- A toothed belt turns a ball screw nut through this wheel, to lift a robot's tool.
- Belt: 3GT, 3 mm pitch, 10 wide. The motor's wheel has 40 teeth and side flanges; the nut must turn once for 1.4 motor turns.
- Datum: the nut's lower end face, on its axis. The belt's middle runs level with this face.
- Nut: 43.5 across, with four M5 threads on a 31 mm circle in the end face, 9 deep. A 20 mm shaft passes through.
- Above the face: a fixed ring of 56 mm bore begins 7 mm up, and the nut's fixed flange closes it 13 mm up.
- Below the face: another wheel turns 13 mm down. Screw heads must fit in that space too.
- Torque 2.7 N m at peak; up to 3,630 rpm.
- 600 per year, indoors.

The ratio fixes 56 teeth, which makes the wheel 52.7 mm across. I cut it from 6061 pulley bar that already has the 3GT groove, so only turning and drilling remain.

The belt runs level with the nut's end, so the wheel must reach over the nut. A recess 12 deep and 43.5 across slips over it and centres the wheel. About 3.5 mm of metal is left between the recess and the tooth roots. A 7 mm web lies on the end face and takes four M5 screws. With their 5 mm heads that uses 12 of the 13 mm below.

The upper end runs inside the fixed ring with 1.6 mm all round. Flanges of the usual height would make the wheel about 57 across, too big for that 56 mm bore. I leave them off and let the flanges on the motor's wheel guide the belt. The 22 mm hole clears the shaft by 1 mm.

The part in CadQuery (millimetres):

```python
"""Lift pulley, drawn upside down: the origin is on the nut's lower end face, and z points down from it."""

import math
import cadquery as cq

CLEAR = {3: 3.4, 4: 4.5, 5: 5.5, 6: 6.6, 8: 9}
NUT_D = 43.5
SCREW_NUT_PCD = 31
PULLEY_SCREWS = 4
SHAFT_HOLE = 22
BELT_PITCH = 3
BELT_LAND = 0.38
TOOTH_H, TOOTH_CREST_R, TOOTH_FLANK_R, TOOTH_FLANK_AT, TOOTH_ROOT_R = 1.14, 0.85, 1.52, 0.61, 0.25  # the 3GT form
LIFT_BELT = dict(wheels=(56, 40), teeth=181, width=10, z=360, heading=173, travel=4)  # from this wheel to the motor's
LIFT_PULLEY = dict(teeth=LIFT_BELT["wheels"][0], recess=12, web=7, pcd=SCREW_NUT_PCD)


def polar(r, degrees, at=(0, 0)):
    return at[0] + r * math.cos(math.radians(degrees)), at[1] + r * math.sin(math.radians(degrees))


def pitch_r(teeth):
    return teeth * BELT_PITCH / (2 * math.pi)


def tooth_side():
    """One side of a belt's tooth from crest to land, as (along, height): the ends and middles of the flank's and the root's arc."""
    flank = (-TOOTH_FLANK_AT, 0)
    high = math.degrees(math.atan2(TOOTH_H - TOOTH_CREST_R, TOOTH_FLANK_AT))
    low = math.degrees(math.asin(TOOTH_ROOT_R / (TOOTH_FLANK_R + TOOTH_ROOT_R)))
    root = polar(TOOTH_FLANK_R + TOOTH_ROOT_R, low, flank)
    return [polar(TOOTH_FLANK_R, a, flank) for a in (high, (high + low) / 2, low)] + [polar(TOOTH_ROOT_R, a, root) for a in (225 + low / 2, 270)]


def mirrored(side, *middle):
    return [*((-u, h) for u, h in side[::-1]), *middle, *side]


def toothed(teeth, first, z):
    """The section of a 3GT pulley, with a groove at the angle first."""
    r, pitch = pitch_r(teeth), [*mirrored(tooth_side(), (0, TOOTH_H)), (BELT_PITCH / 2, 0)]
    points = [polar(r - BELT_LAND - h, first + math.degrees((k * BELT_PITCH + u) / r)) for k in range(teeth) for u, h in pitch]
    section = cq.Workplane("XY", origin=(0, 0, z)).moveTo(*points[0])
    for middle, end in zip(points[1::2], points[2::2] + points[:1]):
        section = section.threePointArc(middle, end)
    return section.close()


pulley = LIFT_PULLEY

wheel = toothed(pulley["teeth"], 180 / pulley["teeth"], -pulley["recess"]).extrude(pulley["recess"] + pulley["web"])

# a recess centres it on the nut
wheel = (
    wheel.faces("<Z").workplane()
    .circle(NUT_D / 2).cutBlind(-pulley["recess"])
    .faces("<Z").edges(cq.selectors.NearestToPointSelector((0, 0, -pulley["recess"])))
    .chamfer(0.3)
)

wheel = (
    wheel.faces(">Z").workplane(origin=(0, 0, 0))
    .hole(SHAFT_HOLE)
    .polarArray(pulley["pcd"] / 2, 0, 360, PULLEY_SCREWS)
    .hole(CLEAR[5])
)

result = wheel
```
